The FPV camera of a small quadcopter hangs between two side pieces at the nose, which hit the ground first in a dive. Design the left one. Datum: frame centre at the bottom plate's underside; x left, y to the tail, h up, in mm.

- Inner face at x = 11. M3 cross posts, 4.6 thick, meet it at (y, h) = (-74.3, 2.7), (-59.5, 33.3) and (-39.5, 30.3).
- Bottom plate: top at h = 2.5, front edge at y = -68.5, M3 screw from below at (x, y) = (13.3, -65.4).
- Top plate: h = 33.5 to 36, front edge slanting from y = -56.1 at x = 11 to y = -53.3 at x = 17, M3 screw from above at (13.3, -51). The screw holes in both plates are 3.2.
- A rubber grommet carries the camera. Its window is a sector of 6.2 radius about (y, h) = (-70.3, 14.4), from 18 to 90 degrees above tailward, plus 2 all round. Its groove is 1.3 wide, centred on x = 12.8, and should be stretched slightly.
- A side guard bolts on with M3 at (-59, 5.7).
- Screw heads 1.65 high must stay inside x = 20, clear of the propeller.
- 10,000 a year; light. No crash force is set.

Threads enter this part edgewise from above and below, beside a thin wall for the grommet, and it takes the first blow. I mill it from 7075-T6, which is strong enough for thin sections and holds M3 threads; casting alloys are much weaker.

Crown and toe are 6 mm thick. With the 1.65 mm screw heads that reaches x = 18.65. Between them the part is hollowed from both sides to a 1.6 mm web, which stretches the grommet's groove by 0.3 mm. A rib along the front edge, 3.6 mm thick, stiffens it where it hits the ground.

The toe reaches down in front of the bottom plate with a 0.2 mm gap, and the crown rises in a slanted step before the top plate. But the screws have only 0.1 mm of play each way in the plates' 3.2 mm holes, so they take a frontal blow first, and the edges share it only once the screws have given another 0.1 mm. For the edges to meet it first, those holes must be opened to 3.6 mm. The model leaves out the plates, so it doesn't yet include this change.

Beside the edgewise threads the thinnest wall is 0.8 mm, so those screws need care. A small window above the lower one shows its tip. A round lug carries the guard's thread. Left plain, it would meet the ledge under the web in a sharp inner corner, 2 mm deep, which an end mill cannot cut; so that corner is rounded to 1.3 mm, for a 2.5 mm cutter.

The model, in CadQuery:

```python
"""Left cheek: x is the brief's y, y is its h, and z runs outward from the inner face, at the brief's x = 11."""

import math
import cadquery as cq

BOTTOM_T = 2.5
ARM_T = 6
MIDDLE_T = 2
POST_L = 23
CROSS_L = 22
CHEEK_T = 6
CAGE_IN = CROSS_L / 2
ARM_Z = BOTTOM_T  # heights above the underside of the bottom plate
MIDDLE_Z = ARM_Z + ARM_T
POST_Z = MIDDLE_Z + MIDDLE_T
TOP_Z = POST_Z + POST_L
M3 = 3
M3_CORE = 2.5
M3_CLEAR = 3.2
CROWN_SCREW_Y = -51
SOLE_SCREW_Y = -65.4
CHEEK_SCREW_X = 13.3  # leaves a wall of 0.8 between the edgewise threads and the inner face
BOTTOM_FRONT = -68.5
CROWN_STEP = -56.3
CROWN_SKEW = 2.8
RIB_T, WEB_OUT, WEB_IN, CHEEK_CHAMFER, INNER_CHAMFER, STEP_CHAMFER = 4.6, 2.6, 1, 0.7, 0.4, 0.5
CROWN_H, LEDGE_H, TOE_BACK = 36.5, 5.5, BOTTOM_FRONT - 0.2
CROSS_POSTS = [(-74.3, 2.7), (-59.5, 33.3), (-39.5, 30.3)]
BOSS_D, LUG, LUG_D = 6.4, (-59, 5.7), 6.4  # the lug's M3 hole takes the optional side armour
CHEEK_FRONT = [(-76.6, 0, 1.5), (-83.2, 14.2, 5), (-73.8, 29.6, 2), (-61.7, CROWN_H, 4)]
CHEEK_BACK = [(CROSS_POSTS[2][0], TOP_Z, 0), (-39, 28, 0), (-43, 21.8, 1.5), (-51, 21.3, 2), (-58.8, 7, 0), (LUG[0], BOTTOM_T, 0)]
NECK_R = 1.5  # where lug and boss leave the web
LEDGE_R = 1.3  # where the lug meets the ledge, for a 2.5 cutter
RIB_BACK = [(-64, 31.5, 0), (-72, 26.8, 2), (-79, 14, 2), (-75.2, LEDGE_H, 1.5)]
SLOPE, BLEND_R, SCOOP_TOP, RELIEF_TOP = 30, 4, 30.2, 28.6  # the slopes from the full thickness down to rib and web
SIGHT_W, SIGHT_H, SIGHT_R = 3.6, 3, 1.3  # window over the tip of the sole screw
THREAD_Z, CROWN_THREAD, CROWN_DRILL = CHEEK_SCREW_X - CAGE_IN, 4.3, 5.1  # depths
PIVOT, SECTOR_R, SECTOR_ANGLE, SECTOR_TILT = (-70.3, 14.4), 6.2, 72, 54
NECK_RIM = 2


def rounded(corners, plane="XY"):
    """A closed outline through corners (x, y, radius)."""
    path = cq.Workplane(plane)
    for i, (before, corner, after) in enumerate(zip(corners[-1:] + corners, corners, corners[1:] + corners)):
        point, radius = cq.Vector(corner[:2]), corner[2]
        back, on = ((cq.Vector(other[:2]) - point).normalized() for other in (before, after))
        half = math.acos(back.dot(on)) / 2
        leg = radius / math.tan(half)
        start, end = point + back * leg, point + on * leg
        path = path.lineTo(start.x, start.y) if i else path.moveTo(start.x, start.y)
        if radius:
            middle = point + (back + on).normalized() * (radius / math.sin(half) - radius)
            path = path.threePointArc((middle.x, middle.y), (end.x, end.y))
    return path.close()


def disc(centre, diameter, height):
    return cq.Workplane("XY").moveTo(*centre).circle(diameter / 2).extrude(height)


def sector(rim):
    """The sector that the camera's screws sweep, with a rim round it."""
    half = math.radians(SECTOR_ANGLE / 2)
    x, y = SECTOR_R * math.cos(half), SECTOR_R * math.sin(half)
    return cq.Workplane("XY").lineTo(x, -y).threePointArc((SECTOR_R, 0), (x, y)).close().offset2D(rim)


def run_of(depth):
    """How far a slope of the cheek runs while it falls by depth."""
    return depth / math.tan(math.radians(SLOPE))


def cheek_blank():
    step = CROWN_STEP + CROWN_SKEW
    blank = rounded(
        CHEEK_FRONT + [(step, CROWN_H, 0), (step, TOP_Z, 0)] + CHEEK_BACK + [(TOE_BACK, BOTTOM_T, 0), (TOE_BACK, 0, 0)]
    ).extrude(CHEEK_T)
    for (x, y), diameter, way in ((LUG, LUG_D, 1), (CROSS_POSTS[2], BOSS_D, -1)):
        neck = cq.selectors.NearestToPointSelector((x, y + way * diameter / 2, CHEEK_T / 2))
        blank = blank.union(disc((x, y), diameter, CHEEK_T)).edges("|Z").edges(neck).fillet(NECK_R)
    return blank


def scoop():
    """Where the outer face is hollowed: behind the rib, above the ledge, round lug and boss."""
    height = CHEEK_T + 1
    corner = cq.selectors.NearestToPointSelector((LUG[0] - LUG_D / 2, LEDGE_H, height / 2))
    return (
        rounded(RIB_BACK + [(0, LEDGE_H, 0), (0, RIB_BACK[0][1], 0)])
        .extrude(height)
        .cut(disc(LUG, LUG_D, height))
        .edges("|Z")
        .edges(corner)
        .fillet(LEDGE_R)
        .cut(disc(CROSS_POSTS[2], BOSS_D, height))
    )


def cheek_sections():
    """What is cut from rib, web and inner face, as sections (height, thickness)."""
    above, rib_run = CHEEK_T + 1, run_of(CHEEK_T - RIB_T)
    crown = [(TOP_Z, above, 0), (TOP_Z, CHEEK_T, 0), (SCOOP_TOP, CHEEK_T, BLEND_R)]
    rib = crown + [(SCOOP_TOP - rib_run, RIB_T, 0), (LEDGE_H + rib_run, RIB_T, 0), (LEDGE_H, CHEEK_T, 0), (LEDGE_H, above, 0)]
    web = crown + [(SCOOP_TOP - run_of(CHEEK_T - WEB_OUT), WEB_OUT, BLEND_R), (0, WEB_OUT, 0), (0, above, 0)]
    inner = [(RELIEF_TOP, 0, 0), (RELIEF_TOP - run_of(WEB_IN), WEB_IN, 0), (LEDGE_H + run_of(WEB_IN), WEB_IN, 0), (LEDGE_H, 0, 0)]
    return rounded(rib, "YZ"), rounded(web, "YZ"), rounded(inner, "YZ")


front = rounded(CHEEK_FRONT + [(0, CROWN_H, 0), (0, 0, 0)]).val()


def on_front(edge):
    """Whether an edge follows the outline from toe to crown."""
    middle = edge.positionAt(0.5)
    return middle.y > 0.01 and front.distance(cq.Vertex.makeVertex(middle.x, middle.y, 0)) < 0.01


rib, web, inner = cheek_sections()
length = -2 * BOTTOM_FRONT
hollow = web.extrude(-length).intersect(scoop())
relief = inner.extrude(-length).cut(disc(CROSS_POSTS[2], BOSS_D, CHEEK_T))

# Front rib, with the chamfer that runs from toe to crown
cheek = cheek_blank().cut(rib.extrude(-length).translate((RIB_BACK[0][0], 0, 0)))
cheek = cheek.edges().filter(lambda e: e.BoundingBox().zmin > WEB_OUT and on_front(e)).chamfer(CHEEK_CHAMFER)

# Web, and the narrower sole behind the toe
cheek = cheek.cut(hollow).cut(relief)
cheek = cheek.edges().filter(lambda e: e.BoundingBox().zmax < WEB_OUT and on_front(e)).chamfer(INNER_CHAMFER)
cheek = cheek.cut(
    cq.Workplane("XY", origin=(TOE_BACK, 0, RIB_T)).box(-TOE_BACK, 2 * LUG[1], CHEEK_T, centered=False)
)

# Slanted step for the top plate's tip
step = [(CROWN_STEP, 0, 0), (CROWN_STEP + CROWN_SKEW, CHEEK_T, 0), (CROWN_STEP + CROWN_SKEW, 0, 0)]
cheek = cheek.cut(rounded(step, "XZ").extrude(TOP_Z - CROWN_H).translate((0, TOP_Z, 0)))
cheek = cheek.cut(
    cq.Workplane(cq.Plane((CROWN_STEP, CROWN_H, 0), (0, 1, 0), (CROWN_SKEW, 0, CHEEK_T)))
    .polygon(4, 2 * STEP_CHAMFER)
    .extrude(2 * CHEEK_T, both=True)
)

# Windows and cross holes
cheek = cheek.cut(
    sector(NECK_RIM)
    .extrude(CHEEK_T, both=True)
    .rotate((0, 0, 0), (0, 0, 1), SECTOR_TILT)
    .translate((PIVOT[0], PIVOT[1], 0))
)
cheek = cheek.cut(
    cq.Workplane("XY", origin=(SOLE_SCREW_Y, LEDGE_H + SIGHT_H / 2, 0))
    .rect(SIGHT_W, SIGHT_H)
    .extrude(CHEEK_T)
    .edges("|Z")
    .fillet(SIGHT_R)
)
cheek = cheek.cut(cq.Workplane("XY").pushPoints(CROSS_POSTS).circle(M3_CLEAR / 2).extrude(CHEEK_T))
cheek = cheek.cut(disc(LUG, M3, CHEEK_T))

# Tapped holes in crown and sole
crown_screw = cq.Workplane("XZ", origin=(CROWN_SCREW_Y, TOP_Z, THREAD_Z))
cheek = cheek.cut(crown_screw.circle(M3 / 2).extrude(CROWN_THREAD))
crown_core = cq.Workplane("XZ", origin=(CROWN_SCREW_Y, TOP_Z, THREAD_Z))
cheek = cheek.cut(crown_core.circle(M3_CORE / 2).extrude(CROWN_DRILL))
sole_screw = cq.Workplane("XZ", origin=(SOLE_SCREW_Y, BOTTOM_T, THREAD_Z))
cheek = cheek.cut(sole_screw.circle(M3 / 2).extrude(-(LEDGE_H + SIGHT_H / 2 - BOTTOM_T)))

result = cheek
```
